At a robot's wrist, the gripper's air and signal lines end at a bracket beside the tool motor. Take the tool axis as datum, distances running back toward the arm, heights from the deck. Two M6 threads in the deck lie 95 mm back, 62 and 86 mm to the right; the motor's flange is 114 mm square about the axis, and a cast wall of the wrist rises 98 mm to the right. An M20 × 1 air union and an M16 × 1.5 socket, with hexagon heads up to 24 mm across flats, must face forward past the motor. A 28.5 mm conduit comes up from below in a grommet for a 36 mm hole, centred 176 mm back and 40 mm high, leaning 35° forward from upright. A caught hose may pull with 200 N. We need 300 a year for dry halls.

Three directions have to be served from one foot, so the bracket is a single strip, laser-cut and bent twice. It is centred 74 mm to the right. There the fittings' heads pass the motor's flange with 3 mm to spare even at their corners.

- The upright stands 60 mm behind the axis and is 114 mm high. It holds the union at 96 mm and the socket at 66 mm, in threads tapped into the sheet.
- The foot takes two M6 screws.
- The tail rises at 35° from a corner 128 mm back, so its 36 mm hole is square to the conduit. The conduit ends here, and its movement doesn't reach the fittings.

The strip is 46 mm wide, which leaves 5 mm round the grommet's hole, but only 1 mm to the cast wall beside it. At 5 mm thick, 200 N on the union gives 200 × 96/(46 × 5²/6) = 100 MPa at the bend, of the 235 that S235 steel bears; 3 mm sheet would reach 278 and yield. The inner bend radius is 5 mm.

The part in build123d (millimetres):

```python
"""Outlet plate."""

import math
from typing import NamedTuple
from build123d import *

CLEAR = {3: 3.4, 5: 5.5, 6: 6.6, 8: 9, 10: 11, 12: 13.5, 16: 17.5}


def polar(r, angle, centre=(0, 0)):
    return centre[0] + r * math.cos(math.radians(angle)), centre[1] + r * math.sin(math.radians(angle))


CONDUIT_HOLE = 36
OUTLET_SIDE = 74  # to the right of the middle
OUTLET_SCREWS = [(95, OUTLET_SIDE + y) for y in (-12, 12)]


class Fitting(NamedTuple):
    """A bought part that is screwed into a plate: its thread, its head, and the bore in each of its ends."""
    thread: int
    pitch: float
    back: float
    head: float
    high: float
    bore: float
    deep: float


FITTINGS = {"Air union": Fitting(20, 1, 28, 24, 14, 10, 42), "Tool socket": Fitting(16, 1.5, 14, 20, 16, 12, 10)}
PANEL_CORNER = 8
OUTLET_WIDTH, OUTLET_T, OUTLET_BEND = 46, 5, 5
OUTLET_FOOT, OUTLET_HEIGHT = (60, 128), 114  # x from the tool axis of its two outer corners
OUTLET_RISE, OUTLET_TAIL = 35, 62  # degrees; from the corner to the conduit
OUTLET_FACE = Plane((OUTLET_FOOT[0], OUTLET_SIDE, 0), (0, -1, 0), (-1, 0, 0))
OUTLET_RING = Plane(Pos(OUTLET_FOOT[1], OUTLET_SIDE) * Rot(0, -OUTLET_RISE, 0) * Pos(OUTLET_TAIL, 0, OUTLET_T))
OUTLET_FITTINGS = [("Air union", (0, 96)), ("Tool socket", (0, 66))]


def fitting_holes(fittings):
    return [([spot], FITTINGS[name].thread) for name, spot in fittings]


(front, rear), half = OUTLET_FOOT, OUTLET_WIDTH / 2
tip = polar(OUTLET_TAIL, OUTLET_RISE, (rear, 0))
outside = [(front, OUTLET_HEIGHT), (front, 0), (rear, 0), tip]
inside = [polar(OUTLET_T, OUTLET_RISE + 90, tip), (rear - OUTLET_T * math.tan(math.radians(OUTLET_RISE / 2)), OUTLET_T), (front + OUTLET_T, OUTLET_T), (front + OUTLET_T, OUTLET_HEIGHT)]
with BuildPart() as plate:
    with BuildSketch(Plane.XZ.offset(-OUTLET_SIDE)) as section:
        Polygon(*outside, *inside, align=None)
        for corners, radius in ((outside[1:3], OUTLET_BEND + OUTLET_T), (inside[1:3], OUTLET_BEND)):
            fillet([section.vertices().sort_by_distance(corner)[0] for corner in corners], radius)
    extrude(amount=half, both=True)
    fillet(plate.edges().filter_by(Axis.X).group_by(Axis.Z)[-1], PANEL_CORNER)
    with Locations(OUTLET_RING):
        Cylinder(half, OUTLET_T, align=(Align.CENTER, Align.CENTER, Align.MAX))
        Hole(CONDUIT_HOLE / 2, OUTLET_T)
    with Locations(*OUTLET_SCREWS):
        Hole(CLEAR[6] / 2, OUTLET_T)
    with BuildSketch(OUTLET_FACE):
        for spots, d in fitting_holes(OUTLET_FITTINGS):
            with Locations(*spots):
                Circle(d / 2)
    extrude(amount=-OUTLET_T, mode=Mode.SUBTRACT)

result = plate.part
```
